Design the lower half of a palm-worn transmitter case, 20,000 a year. The hand closes on a button in the upper half, and the circuit board must not take the grip. Assume 100 N.

The datum is the middle of the case's back, with z toward the button. The lid's rim is 44 x 30 mm with 5 mm corners, at z = 5.8. The board is 40 x 26 x 1 mm, with its underside also at z = 5.8. It has 2.4 mm holes at (±17, 0) and (6, ±7), and its switch is at (6, 0). A coin cell, 20 mm across and 3.2 mm thick, hangs under the board, centred at x = -3.6.

The button is centred on (6, 0). The underside of its flange is a ring of 5.6 to 7.6 mm radius, at z = 8.3 at rest, and it must stop after 0.6 mm. The lid is held by 2.2 mm tapping screws through (±17, 0). The case slides into a cloth pouch 32 mm wide.

The grip has to pass the board by. Two posts rise from the floor at (6, ±7), go through the board's holes and end at z = 7.7, where the button's flange lands after 0.6 mm. They are 2 mm in diameter at the top, and the flange covers about 2.7 mm² of each, so 100 N over both gives about 19 MPa, which ABS stands.

Below the board the same posts are 3.2 mm thick, and their shoulders carry it. A third prop at (8.2, 0) supports it under the switch and just clears the coin cell.

The rest is a tray with 1.2 mm walls, 44 x 30 mm at its rim and slightly narrower at the back, so it leaves the mould easily and slides into the pouch. That leaves 4.6 mm under the board for the cell. Two bosses of 4.4 mm with 1.7 mm pilot holes take the lid's screws and support the board's ends. It is injection moulded in ABS, parted at the rim, with no slides.

The part in build123d (millimetres):

```python
"""Transmitter base."""

from build123d import *

DRAFT = 1.0
ON_BASE = (Align.CENTER, Align.CENTER, Align.MIN)
KEY_FLANGE_T = 1.2
KEY_FLOAT = 0.3  # between flange and wall, so that no tolerance holds a switch down
PILOT_D = 1.7
BOSS_D = 4.4
SENDER_L = 44
SENDER_W = 30
SENDER_H = 11
SENDER_WALL = 1.2
SENDER_R = 5
SENDER_BOARD = (40, 26, 1)
SENDER_SPLIT = 5.8
SENDER_SCREWS = [(-17, 0), (17, 0)]
BUTTON_X = 6
BUTTON_TRAVEL = 0.6
STOP_D = 2
LEDGE_D = 3.2
BUTTON_STOPS = [(BUTTON_X, -7), (BUTTON_X, 7)]
SWITCH_PROP = (BUTTON_X + 2.2, 0)


def sender_outline(inset, z):
    with BuildSketch(Plane.XY.offset(z)) as outline:
        RectangleRounded(SENDER_L - 2 * inset, SENDER_W - 2 * inset, SENDER_R - inset)
    return outline.sketch


SENDER_BOARD_TOP = SENDER_SPLIT + SENDER_BOARD[2]
BUTTON_FLANGE_Z = SENDER_H - SENDER_WALL - SENDER_BOARD_TOP - KEY_FLANGE_T - KEY_FLOAT

with BuildPart() as base:
    extrude(sender_outline(0, SENDER_SPLIT), -SENDER_SPLIT, taper=DRAFT)
    extrude(sender_outline(SENDER_WALL, SENDER_SPLIT), SENDER_WALL - SENDER_SPLIT, taper=DRAFT, mode=Mode.SUBTRACT)
    with Locations(*[(x, y, SENDER_WALL) for x, y in SENDER_SCREWS]):
        Cone(BOSS_D / 2 + 0.1, BOSS_D / 2, SENDER_SPLIT - SENDER_WALL, align=ON_BASE)
    with Locations(*[(x, y, SENDER_WALL) for x, y in (*BUTTON_STOPS, SWITCH_PROP)]):  # the board lies on these, round and under its switch
        Cone(LEDGE_D / 2 + 0.1, LEDGE_D / 2, SENDER_SPLIT - SENDER_WALL, align=ON_BASE)
    with Locations(*[(x, y, SENDER_SPLIT) for x, y in BUTTON_STOPS]):
        Cone(STOP_D / 2 + 0.05, STOP_D / 2, SENDER_BOARD[2] + BUTTON_FLANGE_Z - BUTTON_TRAVEL, align=ON_BASE)
    with Locations(*SENDER_SCREWS):
        Hole(PILOT_D / 2)

result = base.part
```
